One of two side plates of a model rover's trailing leg; a wheel turns between them. Datum: the belly's underside, above the middle of the leg's root. Positions are (aft, up) in mm.

1. Root: 25 long, under a 2.5 thick belly with a slot 10 x 2.6 at the datum.
2. Axle: a fixed 4 mm dowel at (35, -36.5). The wheel is 40 across.
3. A hub ornament has four prongs, 3 x 2.5, centred 5.75 from the axle, in a cross along the leg's 36° slope.
4. A 1.5 thick guard wraps the front: down at -12.5, round a 13.5 radius, then aft at 36° down. Its corner would be at (-12.5, -16.8). Its 6 wide tabs are at (-12.5, -5.9) and (1.2, -26.7).
5. Cross plates, 2.5 thick: a 7 wide tab at (19.4, -10.3), sloping 36°; a 2.5 tab at (12.5, -2.5).
6. Load: 27 N upward at the axle.
7. Glued by the customer; 20,000 a year.

The load lies in the plate's own plane, where thin sheet is stiff, so 2.5 mm plywood, laser-cut, is enough.

A band 24 deep runs down at 36° from the root to a boss of radius 12 at the axle. That leaves 4.75 of wood outside the prong slots and keeps the boss 8 inside the wheel's tread. Where the notches for guard and cross plate overlap, the band is 20 deep. The stress there is 27 x 25 / (2.5 x 20² / 6) = 4 N/mm². It is highest in the root, where the upper notches for guard and cross plate overlap and leave 21, at a lever of 35.5: 27 x 35.5 / (2.5 x 21² / 6) = 5 N/mm², still a small part of what plywood bears.

The root's top edge bears on the belly. The wheel tries to turn the cheek about its rear corner, which pulls on the tab with 27 x 22.5 / 12.5 = 49 N, or about 2 N/mm² in its section.

All plates enter notches open at the edge, so they can be put in from the side. The dowel's hole is 4.1, for glue.

The part in CadQuery (millimetres):

```python
"""Middle inner cheek, drawn with x aft and y up. The brief's datum lies at (-34, 56.5)."""

from math import atan2, cos, degrees, radians, sin, tan
import cadquery as cq

T = 2.5  # the kit's plywood, sanded to within 0.1 and printed before it is cut
THIN = 1.5  # the guard: the thickest plywood that takes its radius
GLUE_GAP = 0.1
SLOT = T + GLUE_GAP  # across the sheet a slot takes the thickest plywood, and leaves room for the buyer's glue
GRIP = 0.08  # each tab is so much wider than its slot is long: it grips on cut edges, whatever the sheet's thickness
LEAD_IN = 0.3
BODY_FRONT = -46.5
PYLON = 25
BELLY_TOP = 59
BELLY_UNDER = BELLY_TOP - T
CHEEK_TAB = 10
WHEEL_R = 20
AXLE_D = 4
PRONG, PRONG_AT = 3, 5.75  # a hub's spike stands astride the axle
LEG_PLATE = 17
LEG_TAB = 7
KNEE_PLATE = 5
REAR_ANGLE = 36
REAR_BAND = 12
KNEE_Z = 39.7
KNEE_R = 13.5
KNEE_TABS = (-4, 10)
GUARD_TAB = 6


def toward(p, length, angle):
    return p[0] + length * cos(radians(angle)), p[1] + length * sin(radians(angle))


def heading(p, q):
    return degrees(atan2(q[1] - p[1], q[0] - p[0]))


def rear_leg(front, radius):
    """Knee corner and hub of the leg whose root has its front edge at that x."""
    rise = KNEE_Z + REAR_BAND / cos(radians(REAR_ANGLE)) - radius
    return (front, KNEE_Z), (front + rise / tan(radians(REAR_ANGLE)), radius)


KNEE_TANGENT = KNEE_R * tan(radians(45 - REAR_ANGLE / 2))
MID_KNEE, MID_HUB = rear_leg(BODY_FRONT, WHEEL_R)
MID_CROOK = (BODY_FRONT + PYLON, KNEE_Z + 2 * REAR_BAND / cos(radians(REAR_ANGLE)) - PYLON * tan(radians(REAR_ANGLE)))
MID_PLATE_FOOT = toward(MID_CROOK, LEG_PLATE, -REAR_ANGLE)


def slot(place, width, height, angle=0):
    return (
        cq.Workplane("XY")
        .rect(width, height)
        .extrude(T)
        .rotate((0, 0, 0), (0, 0, 1), angle)
        .translate((*place, 0))
    )


def notch(p, q, s, width, depth=T):
    angle = heading(p, q)
    return slot(toward(p, s, angle), width, 2 * depth, angle)


front, middle, rear = BODY_FRONT, BODY_FRONT + PYLON / 2, BODY_FRONT + PYLON
top = BELLY_UNDER
under_hub = toward(MID_HUB, REAR_BAND, -90 - REAR_ANGLE)

# The cheek's outline, with the hub's boss at its end
cheek = (
    cq.Workplane("XY")
    .moveTo(front, top)
    .lineTo(*MID_KNEE)
    .lineTo(*under_hub)
    .threePointArc(toward(MID_HUB, REAR_BAND, -REAR_ANGLE), toward(MID_HUB, REAR_BAND, 90 - REAR_ANGLE))
    .lineTo(*MID_CROOK)
    .lineTo(rear, top)
    .close()
    .extrude(T)
    .edges(cq.selectors.NearestToPointSelector((*MID_KNEE, T / 2)))
    .fillet(KNEE_R)
)

# Notches for the guard, the knee plate and the leg plate
cheek = (
    cheek.cut(notch(MID_KNEE, (front, top), KNEE_TANGENT - KNEE_TABS[0], GUARD_TAB, THIN))
    .cut(notch(MID_KNEE, under_hub, KNEE_TANGENT + KNEE_TABS[1], GUARD_TAB, THIN))
    .cut(slot((rear, BELLY_UNDER - KNEE_PLATE / 2), 2 * T, T))
    .cut(notch(MID_PLATE_FOOT, MID_CROOK, LEG_PLATE / 2, LEG_TAB))
)

# The hole for the axle, and round it the slots for the prongs of the spike
axle_seat = (
    cq.Workplane("XY", origin=(*MID_HUB, 0))
    .circle((AXLE_D + GLUE_GAP) / 2)
    .polarArray(PRONG_AT, -REAR_ANGLE, 360, 4)
    .rect(PRONG, SLOT)
    .extrude(T)
)

# A tab with lead-in chamfers that grips in the belly's slot
half = (CHEEK_TAB + GRIP) / 2
tab = (
    cq.Workplane("XY", origin=(middle, top, 0))
    .polyline([
        (half, -LEAD_IN),
        (half, T - LEAD_IN),
        (half - LEAD_IN, T),
        (LEAD_IN - half, T),
        (-half, T - LEAD_IN),
        (-half, -LEAD_IN),
    ])
    .close()
    .extrude(T)
)

result = cheek.cut(axle_seat).union(tab)
```
